A 465 g touch screen is stuck to the leaning face of a formed plastic shell, which isn't perfectly flat, and this piece makes the joint. From the upper edge of the 232 × 222 mm glass, the shell's face begins 14 mm down the slope, just below a separate top cover whose face lies flush with it, and has a window 206 mm wide and 147 mm high centred about 126 mm down, through which a 203 × 143 mm display passes; the glass has 19 mm lower corners. Fingers press on the screen all day, disinfectant is wiped along its edges, and 120 are used a year.

The joint has to fill an uneven face, so I use double-sided foam, 1 mm thick, cut as a single frame. One piece leaves no butt joints for liquid to creep through.

The outside is 226 mm wide, 3 mm in from the glass at the sides and foot, so the foam stays out of sight. Its lower corners follow the glass at 16 mm. The top starts 17 mm down, because the shell only begins at 14 mm and foam above that would stick to the top cover, so that the shell and its screen could no longer be lifted away from it.

The opening is 207 × 151 mm, slightly larger than the shell's window, so no sticky edge hangs into the display's path. That leaves 9.5 mm at the sides, 33.5 mm above and 17.5 mm below.

The area is about 14,000 mm². The screen's weight of 4.6 N loads it with only 0.0003 MPa, so pressing and peeling matter more than weight.

The model, in CadQuery:

```python
"""Screen tape. Double-sided foam frame behind the glass."""

import cadquery as cq

GLASS_W = 232
GLASS_H = 222
GLASS_R = 19
TAPE_T = 1
PICTURE_DOWN = 126
DISPLAY_W = 203
DISPLAY_H = 143


def glass_outline(thickness, less=0.0, top=0.0):
    height = GLASS_H - less - top
    return (
        cq.Workplane("XY")
        .center(0, -top - height / 2)
        .rect(GLASS_W - 2 * less, height)
        .extrude(thickness)
        .edges("|Z").edges("<Y").fillet(GLASS_R - less)
        .edges("|Z").edges(">Y").fillet(3)
    )


window = (
    cq.Workplane("XY")
    .center(0, -PICTURE_DOWN)
    .rect(DISPLAY_W + 4, DISPLAY_H + 8)
    .extrude(TAPE_T)
    .edges("|Z").fillet(3)
)

tape = glass_outline(TAPE_T, less=3, top=17).cut(window)

result = tape
```
